When our small robot topples on to an outstretched hand, the push runs across the arm in a direction that no servo can follow. This part carries both shoulder servos and has to give instead.

Measured from the robot's middle: it is held on a flat deck, 12.4 mm wide, with M1.6 threads at ±3.5 mm. Each servo stands on it with a 16 × 9 mm tail face, centred at ±16.25 mm, with M1.6 threads 3 mm either side of that centre. The hand is 99 mm out. The push is square to the deck.

It must take up 0.053 J at the hand, at no more than 20 N, and spring back fully. There is room for 48 mm in length and 9.6 mm in width, between the deck's bends. We need 2,000 a year, for dry indoor use.

A flat strip does this job if the steel is hard enough. At 20 N the bending at the deck's edge is 20 × 92.8 = 1,860 N mm. A strip 9 mm wide, like the servo's tail, and 1.2 mm thick has a section of 2.16 mm³, which gives 860 MPa. Full-hard 301 stainless yields at 965 MPa at the least. At 1.0 mm the stress would be 1,240 MPa, and 1,590 MPa through a deck screw's hole, too much even for the harder temper named below.

Between the screws of deck and servo, 9.75 mm apart, the strip gives about 90.6² × 9.75 / 250,000 = 0.32 mm per newton at the hand, so it stores 0.064 J at 20 N.

The deck screws are the weak place. If the deck's edge gives no support, the section through a 1.8 mm hole sees 1,100 MPa at 20 N. Full-hard strip can take a set there from 20 × 965 / 1,100 = 17.5 N, when it has stored only 0.049 J of the 0.053 J. So full-hard is not enough: the strip must be ordered in a harder spring temper, with a yield strength of at least 1,250 MPa, which leaves a margin of about 13% at 20 N.

The strip is laser-cut along the grain and tumbled, because burrs start cracks. Its 44 mm length leaves 2.75 mm beyond the outermost hole centres.

The model, in FreeCAD:

```python
"""Shoulder wing. A strip of hard stainless steel that carries both shoulder servos by their tails"""

import FreeCAD as App
import Part
from FreeCAD import Vector

CLEAR = 1.8
SPLINE_TOP = 8.75
PATTERN = 3
CORNER_R = 1.5
DISC_T = 2
SHOULDER_X = 27
SHOULDER_SERVO_X = SHOULDER_X - DISC_T - SPLINE_TOP
WING_HALF, WING_W, WING_T, WING_SCREW_X = 22, 9, 1.2, 3.5
WING_HOLES = [s * x for s in (1, -1) for x in (WING_SCREW_X, SHOULDER_SERVO_X - PATTERN, SHOULDER_SERVO_X + PATTERN)]

wing = Part.makeBox(2 * WING_HALF, WING_W, WING_T, Vector(-WING_HALF, -WING_W / 2, 0))
corners = [e for e in wing.Edges if abs(e.CenterOfMass.z - WING_T / 2) < 1e-6]
wing = wing.makeFillet(CORNER_R, corners)
wing = wing.cut([Part.makeCylinder(CLEAR / 2, WING_T + 2, Vector(x, 0, -1)) for x in WING_HOLES])

result = wing
Part.show(result)
```
